- Carries the rotor of a hip actuator and drives its strain wave gear, at up to 6,000 rpm.
- Datum: the front bearing's rear face is z = 0, rearward positive.
- Ahead of it: bearing 6001 (12 bore, 8 wide); hardened seal sleeve, 12 bore, z −21 to −8; wave generator, 12 bore, z −39 to −21, driven through a 10.5 × 12 × 10 tolerance ring at its front end. The generator must be free to slip there at 1.2 N m, yet not come off.
- Behind it, all 16 bore and clamped together: lock disc, z 10.5 to 24, key 5 × 5 × 12; end plate to 27; rotor to 67, key 5 × 5 × 25; end plate to 70. Then a lock nut M15 × 1, 5 thick.
- Rear bearing 6001, z 75.5 to 83.5.
- Encoder magnet 6 × 2.5, its rear face at z 89.5.
- Worst torque is the 1.2 N m slip.
- 40 a year.

Everything behind the front bearing has to slide on from the rear, so the diameters fall that way: a 22 collar, 16 for disc and rotor, M15 × 1, 12 for the bearing and a 10 tip. The nut clamps the stack against the collar, and a 2 mm relief ends the thread.

Forward of a 16 shoulder the shaft is 12 for bearing and sleeve, 11.95 under the wave generator and 10.5 under the tolerance ring. It ends 0.1 mm beyond the generator. A washer on the M4 thread in the end then bears on the shaft, and the generator is held but can still slip.

Torque hardly matters: 1.2 N m on 10.5 is about 5 MPa. I choose 303 stainless because it machines freely and is hardly magnetic, so it doesn't short the field of the magnet, which sits 2 mm deep in the tip.

It is turned on centres from both ends, and the keyways are milled 3 deep. Both bearing seats are ground in one holding, so they run true to each other.

The part in OpenSCAD (millimetres):

```openscad
// Motor shaft. Rearward is +z, but the front bearing's rear face, the brief's z = 0, lies at z = 15 here.

$fn = 96;
eps = 0.01;

LEAD = 0.5;  // lead-in chamfer
FIT = 0.05;  // comes off spigots and running shafts
PITCH = 0.7;  // M4
TAP_RUN = 3;  // pitches drilled beyond a blind thread
BEARING_BORE = 12;
BEARING_W = 8;
FRONT_BEARING_Z = 7;
REAR_BEARING_Z = 90.5;
FRONT_BOSS_Z = FRONT_BEARING_Z + BEARING_W;
SLEEVE_L = 13;
WAVE_L = 18;
WAVE_Z = FRONT_BEARING_Z - SLEEVE_L - WAVE_L;
// the wave generator slips at 1.2 N m, so that the rotor's run-on can't put more than 120 N m through the gear
SLIP_D = 10.5;
SLIP_L = 10;
SLIP_PLAY = 0.1;
STACK = 40;
STACK_Z = 42;
SHAFT_D = 16;
COLLAR_D = 22;
COLLAR_L = 4.5;
SHAFT_THREAD = 15;
SHAFT_TIP_D = 10;
SHAFT_END_Z = 104;
SHAFT_TAP = 10;
RELIEF_D = 13.4;
RELIEF_W = 2;
END_PLATE_T = 3;
NUT_Z = STACK_Z + STACK + END_PLATE_T;
// DIN 6885 A: width, length, depth in the shaft
ROTOR_KEY = [5, 25, 3];
DISC_KEY = [5, 12, 3];
MAGNET_D = 6;
MAGNET_SEAT = 2;
LOCK_Z = 27;
DISC_T = 3;
DISC_Z = LOCK_Z - DISC_T / 2;
DISC_L = STACK_Z - END_PLATE_T - DISC_Z;

function point(corner) = [corner[0], corner[1]];
function toward(from, to, distance) = from + (to - from) * distance / norm(to - from);

// The points of a closed outline whose corners are [r, z], or [r, z, chamfer].
function chamfered(corners) =
    let (n = len(corners))
    [for (i = [0 : n - 1])
        let (corner = corners[i], before = corners[(i + n - 1) % n], after = corners[(i + 1) % n])
        each len(corner) == 2
            ? [corner]
            : [for (other = [before, after]) toward(point(corner), point(other), corner[2])]];

// A blind thread with its deeper tap drill, down from the origin.
module tapped(d, depth) {
    drilled = depth + TAP_RUN * PITCH;
    translate([0, 0, -depth]) cylinder(d = d, h = depth + eps);
    translate([0, 0, -drilled]) cylinder(d = d - PITCH, h = drilled + eps);
}

// A round-ended keyway in the shaft's +x side, centred on z.
module keyway(key, z) {
    translate([SHAFT_D / 2 - key[2], 0, z])
        rotate([90, 0, 90])
            linear_extrude(key[2])
                hull()
                    for (side = [-1, 1])
                        translate([0, side * (key[1] - key[0]) / 2]) circle(d = key[0]);
}

SHAFT_START_Z = WAVE_Z - SLIP_PLAY;
SLEEVE_Z = WAVE_Z + WAVE_L;
RELIEF_Z = NUT_Z + LEAD - RELIEF_W;
MOTOR_SHAFT = [
    [0, SHAFT_START_Z],
    [SLIP_D / 2, SHAFT_START_Z, LEAD],
    [SLIP_D / 2, WAVE_Z + SLIP_L],
    [(BEARING_BORE - FIT) / 2, WAVE_Z + SLIP_L, 0.3],
    [(BEARING_BORE - FIT) / 2, SLEEVE_Z - LEAD],
    [BEARING_BORE / 2, SLEEVE_Z],
    [BEARING_BORE / 2, FRONT_BOSS_Z],
    [SHAFT_D / 2, FRONT_BOSS_Z],
    [SHAFT_D / 2, DISC_Z - COLLAR_L],
    [COLLAR_D / 2, DISC_Z - COLLAR_L, LEAD],
    [COLLAR_D / 2, DISC_Z, LEAD],
    [(SHAFT_D - FIT) / 2, DISC_Z],
    [(SHAFT_D - FIT) / 2, RELIEF_Z],
    [SHAFT_THREAD / 2, RELIEF_Z],
    [SHAFT_THREAD / 2, REAR_BEARING_Z, LEAD],
    [BEARING_BORE / 2, REAR_BEARING_Z],
    [BEARING_BORE / 2, REAR_BEARING_Z + BEARING_W + LEAD, LEAD],
    [SHAFT_TIP_D / 2, REAR_BEARING_Z + BEARING_W + LEAD],
    [SHAFT_TIP_D / 2, SHAFT_END_Z, LEAD],
    [0, SHAFT_END_Z]
];

difference() {
    rotate_extrude()
        difference() {
            polygon(chamfered(MOTOR_SHAFT));
            translate([RELIEF_D / 2, RELIEF_Z]) square([(SHAFT_D - RELIEF_D) / 2, RELIEF_W]);
        }
    keyway(DISC_KEY, DISC_Z + DISC_L / 2);
    keyway(ROTOR_KEY, STACK_Z + STACK / 2);
    translate([0, 0, SHAFT_START_Z]) rotate([180, 0, 0]) tapped(4, SHAFT_TAP);
    translate([0, 0, SHAFT_END_Z - MAGNET_SEAT]) cylinder(d = MAGNET_D + 2 * FIT, h = MAGNET_SEAT + eps);
}
```
